This is the front end of a 0.5 kW servo motor. It bolts to the machine, carries the front bearing and holds the stator. Distances run from the flange face.

- Machine: 130 square flange, pilot 110 h7 and 3 high, four M8 socket screws on a 145 circle on the diagonals, put in from behind.
- Shaft seal 40 x 7, flush with the pilot's face.
- Bearing 52 x 15, front face 8 behind. A clamp ring of 72 holds it from behind with four M4 screws on a 63 circle.
- Stator: joint face 41 behind, spigot 120 and 3.5 high, 130 across its flats. Four M5 bolts at (-57.5, 32.5) from the axis, seen from the machine with x to the right and y up, and each quarter turn.
- Coil ends fill diameters 82 to 111, up to 15 behind the flange face.
- Bearing load 546 N radial and 490 N thrust; torque 14 N m.
- Coolant outside, oil in front.
- 3,000 a year.

The part joins a flange, a bearing hub and a deep shell, so it is cast: A356 in a gravity die, with 1.5 of stock where it is turned.

- The body has fluted corners of radius 65. M8 heads of 13 on the 145 circle pass them with 1 mm to spare.
- The flange is 12 thick, and 11 under the screws after spot-facing.
- A ring recess from 52 to 100 across, 2 below the flange face, keeps the floor at 7 instead of a 12 mm lump behind the pilot. Four webs, 4 high, stiffen it and stay about 2 clear of the coil ends.
- A lip of bore 37 separates seal and bearing. It is 4 thick and takes outward pull from the bearing.
- The bearing seat is 14.7 deep, so the 15 mm ring stands 0.3 proud and the clamp ring lands on it. The clamp ring lies in a recess of 72.4.
- The M5 holes are tapped 13 deep from the joint face.

CAD program (build123d, mm):

```python
"""Front bracket."""

from functools import cache
from math import cos, radians, sin, tan
from build123d import *

FRAME = 130
HALF = FRAME / 2
FLAT_W, RIB_R, FLUTE_R = 80, 6, 5       # width across the ribs of a side, their radius, radius beside a flute's floor
DRAFT, CORE_DRAFT, STOCK = 0.75, 2, 1.5  # gravity die castings: degrees outside and inside, machining stock
TIE_AT = (-57.5, 32.5)
LEAD_IN = 0.5
QUARTERS = (0, 90, 180, 270)
FRONT_LEN = 41
FLANGE_T, CORNER_D, FLANGE_BLEND, CORNER_ROUND = 12, 166, 3, 2
PILOT_D, PILOT_H = 110, 3
MOUNT_PCD, MOUNT_HOLE, SPOT_D, SPOT_DEPTH = 145, 9, 15.4, 1   # the spot face takes an ISO 7092 washer
FACE_RECESS_D, NOSE_D, FACE_RECESS_Z = 100, 52, -2
FRONT_FLOOR, FRONT_HUB_D, ROOM_D = -9, 76, 117
WEB_T = 5
FRONT_WEB_H = 4
CAST_R = 3
SEAL = (22, 40, 7)                                   # DIN 3760 shaft seal
FRONT_BEARING, FRONT_SEAT, LIP_D = (25, 52, 15), -8, 37   # 6205
NIP = 0.3                                            # a clamped ring stands this proud of its seat
FRONT_BEARING_END = FRONT_SEAT - FRONT_BEARING[2]
FRONT_HUB_END = FRONT_BEARING_END + NIP
RETAINER_D = 72
RETAINER_PCD = 63
RETAINER_PLAY = 0.4
TIE_TAP = 13
SPIGOT_D = 120
SPIGOT_H = 3.5


def polar(r, angle):
    return r * cos(radians(angle)), r * sin(radians(angle))


def turned(point, angle):
    c, s = polar(1, angle)
    return point[0] * c - point[1] * s, point[0] * s + point[1] * c


def diagonal(pcd):
    return [polar(pcd / 2, 45 + a) for a in QUARTERS]


def slope(length, angle):
    return length * tan(radians(angle))


TIE_HOLES = [turned(TIE_AT, a) for a in QUARTERS]
RETAINER_HOLES = [polar(RETAINER_PCD / 2, a) for a in QUARTERS]


def half_section(points, rounds=None):
    """The (r, z) outline of a round feature, to be revolved; rounds: {corner: radius}."""
    with BuildSketch(Plane.XZ) as section:
        with BuildLine():
            Polyline(*points, close=True)
        make_face()
        for corner, radius in (rounds or {}).items():
            fillet(section.vertices().sort_by_distance((*points[corner], 0))[0], radius)
    return section.sketch


def hole_section(d, depth, tap=0, tap_depth=0):
    """A blind drilled hole down from z = 0, tapped at its mouth."""
    mouth = [(tap / 2, 0), (tap / 2, -tap_depth), (d / 2, -tap_depth)] if tap else [(d / 2, 0)]
    return half_section([(0, 0), *mouth, (d / 2, -depth), (0, -depth - slope(d / 2, 20))])


TAP_DRILL, PITCH = {3: 2.5, 4: 3.3, 5: 4.2}, {3: 0.5, 4: 0.7, 5: 0.8}
TAP_DEPTH = {"tie": TIE_TAP, "retainer": 8.5, "foot": 10, "earth": 7.5, "clip": 6.5, "power": 7.5, "signal": 7.5, "cover": 7.5, "post": 6.5}


def drill_depth(size, use):
    return TAP_DEPTH[use] + 2 * PITCH[size]


@cache
def tapped_hole(size, use):
    with BuildPart() as hole:
        revolve(hole_section(TAP_DRILL[size], drill_depth(size, use), size, TAP_DEPTH[use]), Axis.Z)
    return hole.part


@cache
def frame_outline(grow=0.0):
    """A round yoke with a flat between two ribs on each side; the flutes between them clear the mounting screws."""
    with BuildSketch() as outline:
        Rectangle(FRAME + 2 * grow, FLAT_W + 2 * grow)
        Rectangle(FLAT_W + 2 * grow, FRAME + 2 * grow)
        Circle(HALF + grow - 0.01)
        fillet([v for v in outline.vertices() if Vector(v).length > HALF + 5], RIB_R + grow)
        fillet([v for v in outline.vertices() if Vector(v).length < HALF + 1], FLUTE_R - grow)
    return outline.sketch


def webs(floor, way, high):
    """Four stiffening webs on a bracket's floor; way: toward the stator."""
    foot, crest = WEB_T / 2 + 0.5, WEB_T / 2 - 0.5
    flank = [(foot + CAST_R, floor - way), (foot + CAST_R, floor), (foot, floor), (crest, floor + way * high)]
    section = half_section([*flank, *[(-u, z) for u, z in reversed(flank)]], dict.fromkeys((2, 3, 4, 5), CAST_R / 2))
    with BuildPart() as cross:
        for angle in (45, 135):
            extrude(Rot(0, 0, angle) * section, amount=HALF, both=True)
    return cross.part


@cache
def front_bracket_casting():
    """As it leaves the die, with stock on flange face, pilot, bores and joint face."""
    length, hub_end = FRONT_LEN + STOCK, FRONT_HUB_END - STOCK
    with BuildPart() as envelope:
        with BuildSketch(Plane.XY.offset(STOCK)):
            Rectangle(FRAME, FRAME)
            Circle(CORNER_D / 2, mode=Mode.INTERSECT)
            fillet(vertices(), CAST_R)
        extrude(amount=-length - STOCK, taper=DRAFT)
    deep = length + FRONT_FLOOR
    with BuildPart() as room:
        revolve(half_section([(ROOM_D / 2, -length), (ROOM_D / 2 - slope(deep, CORE_DRAFT), FRONT_FLOOR), (FRONT_HUB_D / 2 + slope(FRONT_FLOOR - hub_end, CORE_DRAFT), FRONT_FLOOR),
                              (FRONT_HUB_D / 2, hub_end), (0, hub_end), (0, -length)], {1: CAST_R, 2: CAST_R}), Axis.Z)
        add(webs(FRONT_FLOOR, -1, FRONT_WEB_H), mode=Mode.SUBTRACT)
    with BuildPart() as casting:
        extrude(Plane.XY.offset(STOCK) * frame_outline(0.02), amount=-length - STOCK, taper=DRAFT)
        revolve(half_section([(0, STOCK), (CORNER_D / 2 + 0.1, STOCK), (CORNER_D / 2 + 0.1, -FLANGE_T), (0, -FLANGE_T)], {2: CORNER_ROUND}), Axis.Z)
        fillet(casting.faces().filter_by(Plane.XY).filter_by_position(Axis.Z, -FLANGE_T - 0.1, -FLANGE_T + 0.1)[0].inner_wires()[0].edges(), FLANGE_BLEND)
        add(envelope.part, mode=Mode.INTERSECT)
        top, pilot, recess, nose = PILOT_H + STOCK, PILOT_D / 2 + STOCK, FACE_RECESS_D / 2, NOSE_D / 2
        revolve(half_section([(0, 0), (pilot + 3, 0), (pilot + 3, STOCK), (pilot + 0.2, STOCK), (pilot, top), (0, top)], {3: 1.5}), Axis.Z)
        revolve(half_section([(nose, top), (nose + 0.6, FACE_RECESS_Z), (recess - 0.6, FACE_RECESS_Z), (recess, top)], {1: 1, 2: CAST_R}), Axis.Z, mode=Mode.SUBTRACT)
        add(room.part, mode=Mode.SUBTRACT)
        seat, lip = FRONT_BEARING[1] / 2 - STOCK, LIP_D / 2 - STOCK
        revolve(half_section([(0, top), (lip + 0.3, top), (lip - 0.2, STOCK), (lip, FRONT_SEAT - STOCK), (seat - 0.6, FRONT_SEAT - STOCK), (seat, hub_end), (0, hub_end)], {4: 1}), Axis.Z, mode=Mode.SUBTRACT)
    return casting.part


def joint_recess(z, way):
    """Outline that faces a bracket at z and bores the seat for the stator's spigot; way: toward the stator."""
    r, floor = SPIGOT_D / 2, z - way * (SPIGOT_H + 0.5)
    return half_section([(50, floor), (r, floor), (r, z - way * LEAD_IN), (r + LEAD_IN, z), (100, z), (100, z + way * 5), (50, z + way * 5)])


@cache
def make_front_bracket():
    seal, seat, lip, seal_floor = SEAL[1] / 2, FRONT_BEARING[1] / 2, LIP_D / 2, PILOT_H - SEAL[2]
    recess, rim = (RETAINER_D + RETAINER_PLAY) / 2, FRONT_HUB_END - STOCK
    with BuildPart() as bracket:
        add(front_bracket_casting())
        # flange face, pilot, seal seat, bearing seat and the retainer's recess
        revolve(half_section([(0, 10), (100, 10), (100, 0), (PILOT_D / 2, 0), (PILOT_D / 2, PILOT_H - LEAD_IN), (PILOT_D / 2 - LEAD_IN, PILOT_H), (seal + LEAD_IN, PILOT_H),
                              (seal, PILOT_H - 1), (seal, seal_floor), (lip, seal_floor), (lip, FRONT_SEAT), (seat, FRONT_SEAT), (seat, FRONT_HUB_END + LEAD_IN),
                              (seat + LEAD_IN, FRONT_HUB_END), (recess, FRONT_HUB_END), (recess, rim + LEAD_IN), (recess + 2 * LEAD_IN, rim - LEAD_IN), (0, rim - LEAD_IN)]), Axis.Z, mode=Mode.SUBTRACT)
        revolve(joint_recess(-FRONT_LEN, -1), Axis.Z, mode=Mode.SUBTRACT)
        with Locations(Plane.XY.offset(SPOT_DEPTH - FLANGE_T)), Locations(*diagonal(MOUNT_PCD)):
            Cylinder(MOUNT_HOLE / 2, 2 * FLANGE_T + 2, mode=Mode.SUBTRACT)
            Cylinder(SPOT_D / 2, 5, align=(Align.CENTER, Align.CENTER, Align.MAX), mode=Mode.SUBTRACT)
        with Locations(*[Location((x, y, FRONT_HUB_END), (180, 0, 0)) for x, y in RETAINER_HOLES]):
            add(tapped_hole(4, "retainer"), mode=Mode.SUBTRACT)
        with Locations(*[Location((x, y, -FRONT_LEN), (180, 0, 0)) for x, y in TIE_HOLES]):
            add(tapped_hole(5, "tie"), mode=Mode.SUBTRACT)
    return bracket.part


result = make_front_bracket()
```
